In a robot's wrist, this ring joins the first turning housing to its drive gear and holds two bearings. Along the axis from the wrist's centre, the housing's face is at 85 mm, with eight M5 threads at 69 mm radius, the first at 22.5 degrees; a 150 x 166 x 8 bearing stands on that face with its inner ring on the neck, and a 110 x 126 x 8 bearing, sunk in the housing from 82 to 90, needs its outer ring clamped through a 0.5 mm peel shim. An internal gear of 160 mm outside diameter sits at 112 mm, on eight M3 screws at 76 mm radius from 0 degrees. The fixed housing around it is open to 160 mm from 93 to 97 and 167 beyond, a tube with a 116 mm collar from 90 to 94 turns inside, and the drive brings 100 N m at peak; 150 a year.

One set of screws has to clamp two bearings, so the neck must never bottom on the housing. Its end stops at 85.2 mm, 0.2 short. A 156 mm shoulder presses the large inner ring, and a 120 mm inner shoulder presses the small outer ring through the shim, which is peeled until both are tight. That shoulder is at 90.3 mm, so that the shim starts 0.2 mm too thick. At 90.5 mm it would leave the full 0.5 mm over the small ring: there would be nothing to peel, and a ring that is 0.1 mm narrow would stay loose.

The M5 holes run between the two bearing seats, with about 3.2 mm of metal on either side. At 9 kN a screw, the pressure under its head is 9,000/33 = 270 MPa. That is at the yield of 6061, so I use 7075-T6. Friction of 0.1 then holds 8 x 9,000 x 0.1 x 0.069 = 500 N m.

A rim 4 mm high centres the gear. The outside grows to 165 mm there and stays 1 mm clear of the fixed housing. The ring is turned from tube, then drilled.

The model, in OpenSCAD:

```openscad
/* Wrist neck. */

$fn = 96;
eps = 0.01;

PITCH = 0.5;  // M3
CLEARANCE = 5.5;  // M5
COUNTERBORE = 10;
DRILL_POINT = tan(31);
LEAD_IN = 0.5;
SNUG = 0.01;  // under a small ball bearing, and on either ring of a slim one, which a tighter seat would bind
SEATED = 0.02;  // play of the gear in its rim, on the diameter
CLAMP_GAP = 0.2;  // by which a clamping ring stays off its seat, so that its screws bear on the bearing's ring
MAIN_RING = [150, 166, 8];
OUTER_RING = [110, 126, 8];
PORT_FACE = 85;
SEAT_END = 82;
RING_GEAR_START = 112;
BEARING_END = SEAT_END + OUTER_RING[2];
MAIN_END = PORT_FACE + MAIN_RING[2];
SHIM_T = 0.5;
SHIM_SPARE = 0.2;  // the shim starts this much too thick, and is peeled to suit
SHIM_FACE = BEARING_END + SHIM_T - SHIM_SPARE;
RING_GEAR_D = MAIN_RING[0] + 10;
NECK_RIM = RING_GEAR_START + 4;  // the rim centres the ring gear

module bolt_circle(r, count, start = 0)
    for (k = [0 : count - 1])
        rotate(start + 360 * k / count) translate([r, 0, 0]) children();

// Clearance hole with a counterbore, down from z = 0
module screw_hole(d, depth, head_d, sink) {
    translate([0, 0, -depth - 0.5]) cylinder(d = d, h = depth + 0.5);
    translate([0, 0, -sink]) cylinder(d = head_d, h = sink + eps);
}

// Tapped hole with its drill point, down from z = 0
module tapped(d, pitch, depth) {
    r = (d - pitch) / 2;
    drilled = depth + 3 * pitch;
    rotate_extrude()
        polygon([
            [0, -drilled - r * DRILL_POINT],
            [r, -drilled],
            [r, -depth],
            [d / 2, -depth],
            [d / 2, eps],
            [0, eps]
        ]);
}

module wrist_neck() {
    c = LEAD_IN;
    bottom = PORT_FACE + CLAMP_GAP;
    // outside
    spigot = (MAIN_RING[0] + SNUG) / 2;
    shoulder = (MAIN_RING[0] + 6) / 2;
    rim = (RING_GEAR_D + 5) / 2;
    // bore
    seat = OUTER_RING[1] / 2;
    bore = (OUTER_RING[1] - 6) / 2;
    gear_seat = (RING_GEAR_D + SEATED) / 2;

    rotate_extrude($fn = 360)
        polygon([
            [spigot - c, bottom], [spigot, bottom + c],
            [spigot, MAIN_END],
            [shoulder - c, MAIN_END], [shoulder, MAIN_END + c],
            [shoulder, MAIN_END + 5],
            [rim - c, MAIN_END + 5], [rim, MAIN_END + 5 + c],
            [rim, NECK_RIM - c], [rim - c, NECK_RIM],
            [gear_seat + c, NECK_RIM], [gear_seat, NECK_RIM - c],
            [gear_seat, RING_GEAR_START],
            [bore + c, RING_GEAR_START], [bore, RING_GEAR_START - c],
            [bore, SHIM_FACE + c], [bore + c, SHIM_FACE],
            [seat, SHIM_FACE],
            [seat, bottom + c], [seat + c, bottom]
        ]);
}

difference() {
    wrist_neck();
    translate([0, 0, RING_GEAR_START]) {
        bolt_circle(69, 8, 22.5)
            screw_hole(CLEARANCE, RING_GEAR_START - PORT_FACE, COUNTERBORE, 6);
        bolt_circle(76, 8)
            tapped(3, PITCH, 8);
    }
}
```
